Behind a small ducted propeller the water still turns, and in a tight manoeuvre that twist heels the whole robot. I need a removable rear part for the duct that takes the swirl out and stops a 10 mm rod from reaching the blades.

Datum: the duct's axis, z aft. The duct ends at z 20.5, R 20.5 outside and R 18.5 inside. Its end has a recess of R 19.55, 1.65 mm deep, and three pilot holes for 2.2 mm tapping screws on R 23, one on top and two 45° below level. The propeller has three blades of R 17.8 that end at z 18. Its hub, R 12.7 to z 27.5, tapers to z 30.5, and the shaft ends at z 32. The propeller must come out when your part is off.

You may go back to z 30.5: at z 31, straight behind the duct, start the walls of the outrigger that carries it. The thruster is put together before it goes onto the outrigger. The duct's foot, 9 mm wide, runs aft below your part, its top 21.5 mm under the axis. The motor's torque is 0.03 N m. Chlorinated water, 300 a year.

Ten thin vanes inside a short ring suit nylon powder printing: no tool for 300 a year, and no draft on the vanes.

The ring runs from z 19 to 30. Its spigot, R 19.4 and 1.5 mm long, centres it in the duct with 0.15 mm of play, and three lugs 3 mm thick take the screws. The bore carries on at R 18.5, so the wash meets no step. Outside, the ring narrows a little toward the rear.

The vanes are straight, 1.2 mm thick and 10.3 mm long, and start 1.5 mm behind the blades. They grow inward from the wall and stop at R 13.5, 0.8 mm off the spinning hub, so nothing has to bridge it. The 5.8 mm between wall and hub keeps the rod out. With ten vanes and three blades, no two blades pass a vane at the same moment.

The part in CadQuery (millimetres):

```python
"""Vane ring. The duct's rear part, which goes on after the propeller. z points aft and y down, so the lug at 270 degrees is on top."""

import math

import cadquery as cq

DUCT_R = 20.5
DUCT_BORE_R = 18.5
DUCT_ENDS = (-8, 30)
VANES = 10
VANE_T = 1.2
VANE_GAP = 0.8
REAR_VANES = (19.5, 29.8)
DUCT_JOINT = 20.5
DUCT_SPIGOT_R = 19.4
DUCT_SPIGOT_L = 1.5
DUCT_LUG_D = 5.6
DUCT_LUG_R = 23
DUCT_LUG_ANGLES = (45, 135, 270)
RING_LUG_L = 3
SKIRT_R = 12.7


def vane_row(ends, root_r):
    """From root_r into the duct's wall."""
    vane = (
        cq.Workplane("YZ", origin=(root_r, 0, sum(ends) / 2))
        .slot2D(ends[1] - ends[0], VANE_T, 90)
        .extrude(DUCT_BORE_R + 0.5 - root_r)
    )
    row = vane
    for k in range(1, VANES):
        row = row.union(vane.rotate((0, 0, 0), (0, 0, 1), 360 * k / VANES))
    return row


front, rear = DUCT_JOINT - DUCT_SPIGOT_L, DUCT_ENDS[1]

# The outside is an arc that leaves the joint parallel to the axis
drop, length = DUCT_R - (DUCT_BORE_R + 1.2), rear - DUCT_JOINT
arc_r = (drop**2 + length**2) / (2 * drop)
half = math.asin(length / arc_r) / 2
arc_mid = (DUCT_R - arc_r * (1 - math.cos(half)), DUCT_JOINT + arc_r * math.sin(half))

ring = (
    cq.Workplane("XZ")
    .moveTo(DUCT_R, DUCT_JOINT)
    .lineTo(DUCT_SPIGOT_R, DUCT_JOINT)
    .lineTo(DUCT_SPIGOT_R, front + 0.3)
    .lineTo(DUCT_SPIGOT_R - 0.3, front)
    .lineTo(DUCT_BORE_R, front)
    .lineTo(DUCT_BORE_R, rear)
    .lineTo(DUCT_BORE_R + 1.2, rear)
    .threePointArc(arc_mid, (DUCT_R, DUCT_JOINT))
    .close()
    .revolve(360, (0, 0), (0, 1))
)

lug_w = DUCT_LUG_R - DUCT_SPIGOT_R
lug = (
    cq.Workplane("XY", origin=(DUCT_LUG_R, 0, DUCT_JOINT))
    .circle(DUCT_LUG_D / 2)
    .extrude(RING_LUG_L)
    .moveTo(-lug_w / 2, 0)
    .rect(lug_w, DUCT_LUG_D)
    .extrude(RING_LUG_L)
    .moveTo(0, 0)
    .circle(1.25)
    .cutThruAll()
)
for a in DUCT_LUG_ANGLES:
    ring = ring.union(lug.rotate((0, 0, 0), (0, 0, 1), a))

result = ring.union(vane_row(REAR_VANES, SKIRT_R + VANE_GAP))
```
